A cover closes the wiring room at the back of a servo motor that gets knocked about in transport and is opened for service. Taking the housing's end face as datum, that face is a 69.2 mm square with bevelled corners and M3 threads at x ±28.5, y ±18; a soft gasket 1.5 mm thick lies on it and must be squeezed to 1 mm, with 6 mm holes round the screws, and plugs inside end 0.3 mm below the face. The cover must be earthed through the housing, keep out dust and splashes, and may stand up to 25 mm behind the face; 1,500 a year.

A flat plate is enough, since everything inside ends below the housing's face. It is 5052-H32, cut by laser from 4 mm plate and milled to 3 mm: the outline needs no tool, and a casting die would only add cost for a flat part.

The gasket's squeeze mustn't depend on how hard someone turns the screws at a service. So four feet, 5.6 mm across and 1 mm high, stand round the screw holes and bear on the housing through the gasket's 6 mm holes. They are left standing when the inner face is milled down. Their ends stay free of paint, which earths the cover.

The outline is a 70 mm bevelled square, about 0.4 mm larger than the housing on each side, so it covers the gasket's edge. The outer rim has a 1.2 mm chamfer that leaves no sharp corner to catch from behind. The rim's inner edge is drawn sharp, and stands 0.4 mm proud of the housing: it must be broken by 0.2 to 0.3 mm before the cover is painted. The holes are 3.4 mm for the M3 screws.

CAD program (build123d, mm):

```python
"""Cover. z = 0 is the plate's inner face, and +z points away from the housing, whose end face lies at z = -1."""

from math import sqrt
from build123d import *

SIDE = 70
BEVEL = 4
COVER_T, COVER_EDGE = 3, 1.2
GASKET_FITTED = 1
COVER_HOLES = [(x * 28.5, y * 18) for x in (-1, 1) for y in (-1, 1)]
COVER_HOLE_D = 3.4
COVER_FOOT_D = 5.6
DOWN = (Align.CENTER, Align.CENTER, Align.MAX)


def square(z, grow=0.0):
    """The cover's bevelled square at z, larger by grow on each side."""
    with BuildSketch(Plane.XY.offset(z)) as outline:
        Rectangle(SIDE + 2 * grow, SIDE + 2 * grow)
        chamfer(outline.vertices(), BEVEL + grow * (2 - sqrt(2)))
    return outline.sketch


with BuildPart() as cover:
    extrude(square(0), COVER_T)
    chamfer(cover.edges().group_by(Axis.Z)[-1], COVER_EDGE)
    # Four feet bear on the housing, and set the gasket's squeeze
    with Locations(*COVER_HOLES):
        Cylinder(COVER_FOOT_D / 2, GASKET_FITTED, align=DOWN)
        Hole(COVER_HOLE_D / 2)

result = cover.part
```
